Each driven wheel of our field rover turns on two sealed ball bearings, 25 x 37 x 7 mm, pressed into one straight bore of 37 mm in the hub. We need the part that keeps their outer rings apart.

Measured along the axle from the tyre's middle, the first bearing ends at -4 mm and the second begins at 22.5 mm. A fixed sleeve of 25 mm runs through both, and the part turns round it with the hub. It may touch only the outer rings, not the seals, which reach out to a diameter of about 34 mm.

The second bearing is pressed home against it; allow 1 kN. Driving loads are far smaller. Dust stays outside the bearings. We build 12 wheels a year.

The gap between the bearings is 22.5 + 4 = 26.5 mm, so that is the length. It is the one size that matters, because it sets where the second bearing stops.

A plain ring does the job. I turn it from 6061 bar, bore it and part it off, then face the back so that both ends are square. At 12 a year a lathe needs no tooling for this.

The outside is 36.9 mm, which slides into the 37 mm bore without a press. The inside is 34 mm. That keeps the ring well clear of the fixed sleeve and lets it bear on the outer rings alone.

The wall is then 1.45 mm, with an area of about 160 mm2. The pressing force of 1 kN makes 6 MPa, which is nothing for this alloy. Small chamfers of 0.3 mm on the outer edges help it into the bore.

The model, in FreeCAD:

```python
"""Wheel spacer. Its z = 0 is the end at the first bearing, which lies at -4 mm from the tyre's middle."""

import FreeCAD as App
import Part
from FreeCAD import Vector

BREAK = 0.3  # lead-in chamfers
WHEEL_BEARING = (25, 37, 7)  # 6805-2RS
WHEEL_BEARINGS_AT = (-11, 22.5)

outside = WHEEL_BEARING[1] - 0.1
inside = WHEEL_BEARING[1] - 3
length = WHEEL_BEARINGS_AT[1] - WHEEL_BEARINGS_AT[0] - WHEEL_BEARING[2]

ring = Part.makeCylinder(outside / 2, length)
ring = ring.makeChamfer(BREAK, [e for e in ring.Edges if isinstance(e.Curve, Part.Circle)])
ring = ring.cut(Part.makeCylinder(inside / 2, length + 2, Vector(0, 0, -1)))

result = ring
Part.show(result)
```
